Each leg of a 26 kg drone is made of two carbon tubes in line, and this part joins them.

- Both tubes measure 18 mm outside and 15 mm inside. Their ends stand 2 mm apart.
- A third tube, 14.8 mm outside, is bonded inside both, 49 mm deep in each, and shares the bending.
- A 3 mm pin crosses all the tubes 10 mm to each side of the joint's middle. Both pins are parallel.
- The leg carries a quarter of the weight at rest, and several times that when landing at 1 m/s.
- The tubes are fixed for good with adhesive. Wet grass and mud.
- Annual need: 200.

The inner tube has the long overlap that bending asks for, which leaves this part to align the ends, pass the landing load and keep the carbon from splitting. A short turned sleeve does all three. I make it in 6061-T6, anodised, which also keeps the metal apart from the carbon.

It is 34 mm long and 22 mm outside, bored 18.1 mm from each end, so 16 mm of each tube sits in a thin, even film of adhesive.

A 2 mm land stays in the middle as a stop for both tubes. It is bored 15 mm, so the inner tube still passes. The land meets the full end of each tube: even ten times the resting load, about 640 N, presses there with only 8 MPa.

The pins' holes are 3.1 mm and go right across, 7 mm from each end. The pins back up the adhesive.

The part in build123d (millimetres):

```python
"""Leg coupler."""

from build123d import *

BOND = 0.1
LEG_D = 18
LEG_WALL = 1.5
COUPLER_D, COUPLER_LENGTH, COUPLER_STOP = 22, 34, 2
COUPLER_PIN = 3
COUPLER_PINS_S = 10
CUT = Mode.SUBTRACT
Y = Vector(0, 1, 0)
Z = Vector(0, 0, 1)
BOTH = (1, -1)


def rod(d, start, way, length, mode=Mode.ADD):
    """A round boss, or with CUT a hole, from start along way."""
    with BuildSketch(Plane(origin=start, z_dir=way)) as section:
        Circle(d / 2)
    extrude(section.sketch, amount=length, dir=way, mode=mode)


def cross_rod(d, middle, way, half, mode=Mode.ADD):
    rod(d, Vector(middle) - way * half, way, 2 * half, mode)


def turned(points, axis=Axis.Z, mode=Mode.ADD):
    """A profile revolved: (radius, z) about Z, (x, radius) about X."""
    with BuildSketch(Plane.XZ) as profile:
        Polygon(*points, align=None)
    revolve(profile.sketch, axis, mode=mode)


COUPLER_BORE = LEG_D + 0.1

r, bore, half, stop = COUPLER_D / 2, COUPLER_BORE / 2, COUPLER_LENGTH / 2, COUPLER_STOP / 2
upper = [(LEG_D / 2 - LEG_WALL, stop), (bore, stop), (bore, half - 0.3), (bore + 0.3, half), (r - 0.8, half), (r, half - 0.8)]
with BuildPart() as p:
    turned(upper + [(x, -z) for x, z in reversed(upper)])
    for s in BOTH:
        cross_rod(COUPLER_PIN + BOND, Z * s * COUPLER_PINS_S, Y, COUPLER_D, CUT)

result = p.part
```
